An electrician sets the sensitivity of a leakage sensor with a small flat screwdriver. Design the piece between the screwdriver and a rotary switch under the cover. Heights are from the top of the switch's rotor.

- **Switch:** rotor 5 mm across, with a slot 3.1 x 1.05 mm and 1.7 mm deep. Three positions, 90° apart; in the middle one the slot runs left to right.
- **Cover:** light grey, inside at 6.3 mm, outside at 7.8 mm, with a 7.2 mm hole on the axis. It goes on last and must keep the piece in. Allow 0.5 mm of end play for tolerances.
- **Marks on the cover:** left, back and right of the hole. The setting must be readable against them.
- **End stops in the cover:** left and right, 4.7 to 6.4 mm to each side of the axis, at heights 4.7 to 6.3 mm. Their rear faces lie 1.2 mm in front of the axis.
- **Load:** 0.1 Nm against a stop, which the switch must not carry.
- **Other:** with the piece pressed home, nothing may stand above the cover. Closed switchboard, self-extinguishing; 10,000 a year.

Turning the switch is easy; the piece must also stop, point and stay in. One injection moulding in PC-ABS V0 does all of it, dark so that it shows against the grey cover.

- **Blade:** 2.95 x 0.9 mm and 1.55 mm long, for an easy fit in the rotor's slot. If the dial rises by its 0.5 mm of end play, 1.05 mm stays engaged.
- **Head:** 6.8 mm across, with 0.2 mm of play all round in the hole. Pressed home, it ends flush with the cover.
- **Flange:** 8.8 mm across, too wide for the hole, so the cover holds the dial without a screw.
- **Lug:** 2.4 mm wide, reaching to radius 6 mm. Its side meets a stop after 90° each way, so the cover takes the torque. 0.1 Nm at 5.35 mm is 19 N; 19 N x 1.1 mm / 1.06 mm³ gives about 20 MPa at its root, which PC-ABS carries.
- **Screwdriver slot:** 1 mm wide and deep, open at one end only. The open end is the pointer.

The two-plate mould parts under the flange, where the cover hides the gate mark.

The model, in CadQuery:

```python
"""Dial. Z = 0 lies 21.8 mm below the top of the switch's rotor; y points back."""

import cadquery as cq

MODULE_H = 29.6
SHELL = 1.5
DIAL_D = 6.8
CEILING = MODULE_H - SHELL
BOARD_T = 1.6
BOARD_Z = 14.7
BOARD_TOP = BOARD_Z + BOARD_T
RANGE_H = 5
ROTOR_SLOT = (3.1, 1.05, 1.7)
BLADE = [size - 0.15 for size in ROTOR_SLOT]
END_PLAY = 0.5  # over the dial, for the tolerances of board, switch and cover
FLANGE_T = 1.1
DIAL_LUG = (2.4, 6)
DIAL_FLANGE_Z = CEILING - END_PLAY - FLANGE_T

foot_z = BOARD_TOP + RANGE_H + 0.5

dial = (
    cq.Workplane("XY", origin=(0, 0, DIAL_FLANGE_Z))
    .circle(DIAL_D / 2)
    .extrude(MODULE_H - DIAL_FLANGE_Z)
    .faces(">Z")
    .edges()
    .chamfer(0.3)
)

# flange, with the lug that meets the end stops
flange = cq.Workplane("XY", origin=(0, 0, DIAL_FLANGE_Z)).circle(DIAL_D / 2 + 1).extrude(FLANGE_T)
lug = cq.Workplane("XY", origin=(0, 0, DIAL_FLANGE_Z)).box(
    DIAL_LUG[0], DIAL_LUG[1], FLANGE_T, centered=(True, False, False)
)

# stem and blade
stem = cq.Workplane(obj=cq.Solid.makeCone(1.7, 1.8, DIAL_FLANGE_Z - foot_z, pnt=cq.Vector(0, 0, foot_z)))
blade = cq.Workplane("XY", origin=(0, 0, foot_z)).rect(BLADE[0], BLADE[1]).extrude(-BLADE[2])

# the slot's open end is the pointer
slot = cq.Workplane("XY", origin=(0, -2.2, MODULE_H - 1)).box(
    1, DIAL_D / 2 + 2.2, 1, centered=(True, False, False)
)

result = dial.union(flange).union(lug).union(stem).union(blade).cut(slot)
```
